Half the shell of a toy robot's foot; a mirrored half meets it on the foot's middle plane. Datum: x from that plane, y rearward from the foot's middle, z from the floor.

- Six steel pins, 2 × 40 mm, lie across both halves at (y, z): wheels −35, 9 and 32.5, 9; pawls −33.1, 23.8 and 34.4, 23.8; leg ±9, 51.
- Wheels are 18 mm across. Wheel hubs, pawls and leg reach x 7.
- The leg enters from above, 26 mm long. Over the foot it widens to 42 mm, with its underside at z 57.6. Its side pin passes over the foot at z 58.1.
- Each pawl lifts freely but must stop at 15 degrees, even upside down.
- A sole tray, 45.8 mm wide, closes the underside. It slides back 1.3 mm into place and must be caught at the toe.
- Design load: 20 N fore and aft from leg to wheels.
- Room to x 31. It should look like a space boot.
- 100,000 a year.

Six pins could each need a clip. I trap them instead: every pin sits in a 4.4 mm tube whose bore is closed at x 20.3, and the mirrored half closes the other end. The bores taper from 2.25 to about 2.0 mm, so the mould draws and the pins still centre. The tubes start at x 7.25, which leaves the hubs 0.25 mm of play at each end.

The half is injection-moulded ABS with a 1.5 mm side wall, drawn straight along x. ABS lets the two halves be cemented. The top, at z 57.5, stays 0.1 mm under the wide part of the leg, and so under its side pin too, and half of a 26.4 mm opening admits the leg.

A 2.4 mm peg behind each pawl stops it at 15 degrees. At the toe a tongue reaches down to z 3.7, with a foot that hooks the sole.

The toe ribs, dial, pads and nozzles are all shaped to leave the mould along x, so the styling adds no slide.

The part in CadQuery (millimetres):

```python
"""Boot half east."""

import math
import cadquery as cq

WALL = 1.5
DRAFT = 0.6  # ribs, bosses and bores
BOOT_HALF = 24.5
BOOT_Z = 57.5
BOOT_DRAFT = 1.2
TOE, INSTEP_Y, RIM_Z = -55.5, -27.5, 17
BOOT_PROFILE = [(TOE, RIM_Z), (-52.3, RIM_Z), (-35, 3.2), (0, 11), (2, 11), (29, 4.2), (41, RIM_Z), (43.5, RIM_Z), (24, BOOT_Z), (INSTEP_Y, BOOT_Z)]
TOE_RIBS, TOE_RIB_PITCH, TOE_RIB_END = 5, 2.3, -32
WEDGE_Z, WEDGE_PROUD, WEDGE_HALF = (28.8, 44), 9.5, (7.7, 15.2)
NOZZLE_Z, NOZZLE_PROUD = (41.7, 47.5, 53.3), 4.3
DIAL, DIAL_D, DIAL_TEETH = (1, 42), 21, 18
TONGUE_HALF = 6.1
WHEEL_D = 18
HUB_HALF = 7
HUB_PLAY = 0.25
WHEEL_Y = (-35, 32.5)  # the rear wheels stand in the heels, right under the weight of the toy's batteries
PAWL_AT, PAWL_TURN, PAWL_LIFT, PAWL_STOP_D = (10, 11), 35, 15, 2.4  # pivot as seen from the wheel, which is then turned forward with its pawl
RATCHET_R = (5.5, 6.3)
RATCHET_X = 4
PIN_D = 2
AXLE_L = 40
AXLE_TUBE_D = 4.4
TANG_PINS = [(-9, 51), (9, 51)]


def sin(degrees):
    return math.sin(math.radians(degrees))


def cos(degrees):
    return math.cos(math.radians(degrees))


def tan(degrees):
    return math.tan(math.radians(degrees))


def polar(r, degrees, about=(0, 0)):
    return about[0] + r * cos(degrees), about[1] + r * sin(degrees)


def swung(point, degrees, about):
    """A point given from about, turned round it."""
    return polar(point[1], degrees + 90, polar(point[0], degrees, about))


INSTEP = math.degrees(math.atan2(INSTEP_Y - TOE, BOOT_Z - RIM_Z))


def outline(corners, inset=0):
    """Corners are (u, v); inset moves the whole outline inward."""
    area = sum(a[0] * b[1] - a[1] * b[0] for a, b in zip(corners, [*corners[1:], corners[0]]))
    corners = list(corners if area > 0 else corners[::-1])
    points = []
    for a, b, c in zip([corners[-1], *corners], corners, [*corners[1:], corners[0]]):
        n, m = (cq.Vector(p[1] - q[1], q[0] - p[0]).normalized() for p, q in ((a, b), (b, c)))
        point = cq.Vector(b[0], b[1]) + (n + m) * (inset / (1 + n.dot(m)))
        points.append((point.x, point.y))
    return points


def rectangle(u0, u1, v0, v1):
    return [(u0, v0), (u1, v0), (u1, v1), (u0, v1)]


def centred(at, w, h):
    return rectangle(at[0] - w / 2, at[0] + w / 2, at[1] - h / 2, at[1] + h / 2)


def prism(corners, start, end, taper=0, inset=0):
    """The (y, z) outline extruded along X from start to end, narrowing by the taper."""
    near = [cq.Vector(start, y, z) for y, z in outline(corners, inset)]
    far = [cq.Vector(end, y, z) for y, z in outline(corners, inset + abs(end - start) * tan(taper))]
    walls = [list(wall) for wall in zip(near, near[1:] + near[:1], far[1:] + far[:1], far)]
    faces = [cq.Face.makeFromWires(cq.Wire.makePolygon(ring, close=True)) for ring in [near, far, *walls]]
    return cq.Workplane(obj=cq.Solid.makeSolid(cq.Shell.makeShell(faces)))


def post(at, d, start, end, taper=0):
    """A round boss or core pin along X, of diameter d at its start."""
    seat, way, length = cq.Vector(start, *at), cq.Vector(math.copysign(1, end - start), 0, 0), abs(end - start)
    if taper:
        return cq.Workplane(obj=cq.Solid.makeCone(d / 2, d / 2 - length * tan(taper), length, seat, way))
    return cq.Workplane(obj=cq.Solid.makeCylinder(d / 2, length, seat, way))


def drilled(at, d, start, end, taper=0, lead=0.3):
    """A hole with a lead-in at its start."""
    way = math.copysign(1, end - start)
    return post(at, d, start, end, taper).union(post(at, d + 2 * lead, start, start + way * (lead + 0.1), 45))


def on_instep(z, proud=0):
    """(y, z) of a point that stands proud of the boot's sloping front."""
    return TOE + (z - RIM_Z) * tan(INSTEP) - proud / cos(INSTEP), z


def wedge(inset=0):
    side = [on_instep(WEDGE_Z[0]), on_instep(WEDGE_Z[1], WEDGE_PROUD), on_instep(BOOT_Z - 0.8, WEDGE_PROUD), (INSTEP_Y + 8, BOOT_Z - 0.8), (INSTEP_Y + 8, WEDGE_Z[0] - 4), (on_instep(WEDGE_Z[0])[0] + 0.2, WEDGE_Z[0] - 4)]
    spread = (WEDGE_HALF[1] - WEDGE_HALF[0]) / WEDGE_PROUD
    sunk = 4 if inset else 3
    facet = [(-9, -WEDGE_PROUD - 3), (WEDGE_HALF[0] - 3 * spread - 1.3 * inset, -WEDGE_PROUD - 3), (WEDGE_HALF[1] + sunk * spread - 1.3 * inset, sunk), (-9, sunk)]
    flanks = (
        cq.Workplane("XY", origin=(0, 0, -10))
        .polyline(facet)
        .close()
        .extrude(80)
        .rotate((0, 0, 0), (1, 0, 0), -INSTEP)
        .translate((0, TOE, RIM_Z))
    )
    return prism(side, 0, BOOT_HALF - 4, BOOT_DRAFT, inset).intersect(flanks)


def boot_room():
    """The hollow of a boot half, open at the bottom."""
    inner = on_instep(RIM_Z + 2, -WALL)
    corners = [(-52.9, RIM_Z - 0.3), (-40, 0), (36, 0), (41.7, RIM_Z - 0.3), (23, BOOT_Z - WALL), (on_instep(BOOT_Z - WALL, -WALL)[0], BOOT_Z - WALL), inner]
    return (
        prism(corners, 0, BOOT_HALF - WALL, BOOT_DRAFT)
        .union(wedge(WALL).intersect(prism(rectangle(-70, 0, WEDGE_Z[0] + 2, 70), 0, 30, BOOT_DRAFT)))
        .union(post(DIAL, 15, BOOT_HALF - WALL - 0.1, BOOT_HALF - 0.6, 15))
    )


def boot_opening():
    return prism(rectangle(-13.2, 13.2, BOOT_Z - 4, BOOT_Z + 4), 0, HUB_HALF + HUB_PLAY + 0.15, DRAFT)


PAWL_PINS = [swung(PAWL_AT, PAWL_TURN, (y, WHEEL_D / 2)) for y in WHEEL_Y]
FOOT_PINS = [*((y, WHEEL_D / 2) for y in WHEEL_Y), *PAWL_PINS, *TANG_PINS]
PAWL_TIP = (0.15 - PAWL_AT[0], RATCHET_R[0] + 0.05 - PAWL_AT[1])
PAWL_BACK = [(-0.5, 2), (PAWL_TIP[0] + 1.5, PAWL_TIP[1] + 4)]


def pawl_stop(pivot):
    """Where a peg touches the back of the lifted pawl, so that it cannot flip over when the toy is upended."""
    root, end = (cq.Vector(*p) for p in PAWL_BACK)
    square = (end - root).normalized().cross(cq.Vector(0, 0, 1))
    centre = root + (end - root) * 0.8 + square * (PAWL_STOP_D / 2 + 0.03)
    return swung((centre.x, centre.y), PAWL_TURN - PAWL_LIFT, pivot)


def at_height(a, b, z):
    """The point at height z on the line through a and b."""
    return a[0] + (b[0] - a[0]) * (z - a[1]) / (b[1] - a[1]), z


def boot_blank(reach=BOOT_HALF):
    # The upper has rounded top corners; the sole reaches a little way up into it
    p = BOOT_PROFILE
    profile = cq.Sketch().polygon([p[0], p[7], p[8], p[9], p[0]]).vertices(">Y").fillet(2)
    upper = cq.Workplane("YZ").placeSketch(profile).extrude(reach, taper=BOOT_DRAFT)
    sole = [at_height(p[1], p[2], RIM_Z + 1.5), *p[2:6], at_height(p[5], p[6], RIM_Z + 1.5)]
    return upper.union(prism(sole, 0, reach, BOOT_DRAFT))


def heel_relief():
    """The rear axle's tube ends inside the sole where it stands below the boot's side."""
    return post((WHEEL_Y[1], WHEEL_D / 2), AXLE_TUBE_D + 2, AXLE_L / 2 + 1.3, BOOT_HALF + 1).cut(boot_blank(BOOT_HALF + 2))


boot = boot_blank().faces(">X").edges().filter(lambda e: e.Center().z > RIM_Z + 5).fillet(1.4)

# Toe ribs, which run round on to the side
levels = [(RIM_Z + 0.5 + k * TOE_RIB_PITCH + rise, proud) for k in range(TOE_RIBS) for rise, proud in ((0, 0.1), (0.5, 0.8), (1.3, 0.8), (1.8, 0.1))]
plans = []
for z, proud in levels:
    y, x = on_instep(z, proud)[0], BOOT_HALF + 0.05 + 0.55 * proud
    corners = [(0, y), (x, y + x * tan(1.4)), (x, TOE_RIB_END), (0, TOE_RIB_END + 1)]
    plan = cq.Wire.makePolygon([cq.Vector(*c, z) for c in corners], close=True)
    plans.append(plan.fillet2D(1.8, [v for v in plan.Vertices() if v.X > 1 and v.Y < TOE_RIB_END - 1]))
boot = boot.union(cq.Workplane(obj=cq.Solid.makeLoft(plans, True)))

# Wedge with three nozzles
boot = boot.union(wedge())
nozzle = (
    cq.Workplane("XY")
    .polyline([(6, 0), (6, 2.8), (12.6, 2.6), (13.6, 1.7), (17.6, 1.1), (18, 0.7), (18, 0)])
    .close()
    .revolve(360, (0, 0, 0), (1, 0, 0))
)
for z in NOZZLE_Z:
    boot = boot.union(nozzle.translate((0, *on_instep(z, NOZZLE_PROUD))))

# Dial on its groove, side pad and two dashes
cog = [polar(DIAL_D / 2 + rise, (k + step) * 360 / DIAL_TEETH, DIAL) for k in range(DIAL_TEETH) for step, rise in ((0, -0.5), (0.25, 0.6), (0.6, 0.6), (0.85, -0.5))]
bumper = (
    cq.Workplane("XY", origin=(0, 0, 18.3))
    .polyline([(BOOT_HALF, 19.5), (BOOT_HALF + 1.3, 21.5), (BOOT_HALF + 1.3, 27.5), (BOOT_HALF, 29.5)])
    .close()
    .extrude(9)
)
dashes = (
    cq.Workplane("YZ", origin=(BOOT_HALF - 0.2, 0, 0))
    .pushPoints([(20.25, 48.5), (20.25, 52)])
    .slot2D(3.5 + 1.8, 1.8)
    .extrude(0.9, taper=20)
)
boot = (
    boot.cut(post(DIAL, DIAL_D + 5, BOOT_HALF + 1, BOOT_HALF - 0.4, 10))
    .cut(prism(centred((DIAL[0], 33), 1.2, 47), BOOT_HALF + 0.2, BOOT_HALF - 0.4, 10))
    .union(prism(cog, BOOT_HALF - 0.5, BOOT_HALF + 2.2))
    .cut(post(DIAL, 15, BOOT_HALF + 2.3, BOOT_HALF + 1, 25))
    .union(prism([polar(5.5, a, DIAL) for a in (90, 210, 330)], BOOT_HALF + 0.9, BOOT_HALF + 1.7, 15))
    .union(prism([(35.5, 17.8), (35.5, 27.8), (13.5, 27.8), (10, 25.4), (10, 20.2), (13.5, 17.8)], BOOT_HALF - 0.2, BOOT_HALF + 0.6, 15))
    .union(bumper)
    .union(dashes)
    .cut(boot_room())
    .cut(boot_opening())
)

# Tongue that hooks the sole and shows at the toe
tongue = [(-54.3, RIM_Z + 0.8), (-53.1, 5.4), (-54.7, 5.4), (-54.5, 3.7), (-51.6, 3.7), (-52.95, RIM_Z + 0.8)]
boot = boot.union(prism(tongue, 0, TONGUE_HALF, DRAFT))

# Tubes for axles, pawls and the leg, and a stop over each pawl
relief = heel_relief()
for at in FOOT_PINS:
    boot = boot.union(post(at, AXLE_TUBE_D, HUB_HALF + HUB_PLAY, BOOT_HALF - 1, -DRAFT).cut(relief))
for at in PAWL_PINS:
    boot = boot.union(post(pawl_stop(at), PAWL_STOP_D, RATCHET_X, BOOT_HALF - 1, -DRAFT))
for at in FOOT_PINS:
    boot = boot.cut(drilled(at, PIN_D + 0.25, HUB_HALF + HUB_PLAY, AXLE_L / 2 + 0.3, DRAFT * 0.85))

result = boot
```
